In a telephone terminal block, ten rows each pass fault current to a common earth. This part collects it and leads it to two earth sockets and the steel back plate. Sizes in mm from the middle of the plate's front face: x right, y up, z forward.
- Earth tails, 4 wide in x and 0.38 thick in y, at x -42.5, y -73 to 80 every 17. They run straight from z 4.5 to -0.3, and may shift 0.25 along z before they are joined. The joints must be permanent. Behind each tail the plate has a Ø6 hole, which clears its tip and lets a soldering iron in from the rear.
- Earth sockets: M8 threads through the plate at (-51.5, ±75), standing 5.1 proud. Each also takes a toothed washer, 0.5 thick and 12 across, and a nut 2 thick.
- Standoffs, Ø7.1 and 2.1 proud, at (-54, ±50).
- Current: 2.5 A from each tail, 25 A in all, possibly through one socket.
- Indoors, 20,000 a year.

Soldered joints and 25 A point to brass: C260, 1.21 mm thick, tinned so that the solder wets it quickly. With washer and nut it takes 3.7 of the thread's 5.1 mm.

The bar is 14 mm wide. Its left edge, at x -49.5, passes the standoffs with almost 1 mm to spare. Only at the ends does it widen to 23 mm, as ears that reach round the sockets. Their 8.4 mm holes leave a full seat for the washers.

Each tail enters a slot of 4.3 × 1.1 mm, a loose fit that solder can fill. The slot is 0.9 of the bar's thickness, wide enough for a sound punch. The weakest section is beside a slot: (14 − 4.3) × 1.21 = 11.7 mm², or 2.1 A/mm² with all the current.

The shape is flat, so one stroke pierces and blanks it. Corners have a 2 mm radius.

The model, in FreeCAD:

```python
"""Earth bar. Every row's earth tail is soldered into it; the earth sockets bolt its ears to the back plate over toothed washers.
Here z 0 is the bar's rear face, which lies 0.5 in front of the plate's front face; x and y are as in the brief."""

import FreeCAD as App
import Part
from FreeCAD import Vector

ROWS = 10
ROW_PITCH = 17
FIRST_ROW = 11
PLAY = 0.2
ROW_Z = [FIRST_ROW + ROW_PITCH * k for k in reversed(range(ROWS))]
BOND_W = 4
BOND_X = -42.5
BOND_Z = 3
FAN_H = 174
JACK_AT = (51.5, 75)
SOCKET_D = 8
MOUNT_ROWS = [z - FAN_H / 2 for z in ROW_Z]
BONDS = [(BOND_X, y + BOND_Z) for y in MOUNT_ROWS]
EARTH_BAR_T, EARTH_BAR_W, EARTH_BAR_H, EAR, EAR_R, BOND_SLOT = 1.21, 14, 166, (23, 15), 2, (BOND_W + 0.3, 1.1)


def corners(x, y):
    return [(sx * x, sy * y) for sx in (-1, 1) for sy in (1, -1)]


def earth_bar_outline():
    inner, y = BOND_X + EARTH_BAR_W / 2, EARTH_BAR_H / 2
    half = [(inner, y), (inner - EAR[0], y), (inner - EAR[0], y - EAR[1]), (inner - EARTH_BAR_W, y - EAR[1])]
    return half + [(x, -y) for x, y in reversed(half)]


def upright_edges(shape):
    return [e for e in shape.Edges if e.BoundBox.ZLength > EARTH_BAR_T / 2]


slots = []
for x, y in BONDS:
    corner = Vector(x - BOND_SLOT[0] / 2, y - BOND_SLOT[1] / 2, 0)
    slot = Part.makeBox(BOND_SLOT[0], BOND_SLOT[1], EARTH_BAR_T, corner)
    slots.append(slot.makeFillet(PLAY, upright_edges(slot)))

sockets = [
    Part.makeCylinder(SOCKET_D / 2 + PLAY, EARTH_BAR_T, Vector(x, y, 0))
    for x, y in corners(*JACK_AT)[:2]
]

points = [Vector(x, y, 0) for x, y in earth_bar_outline()]
bar = Part.Face(Part.makePolygon(points + points[:1])).extrude(Vector(0, 0, EARTH_BAR_T))
bar = bar.makeFillet(EAR_R, upright_edges(bar))
bar = bar.cut(sockets + slots)

result = bar
Part.show(result)
```
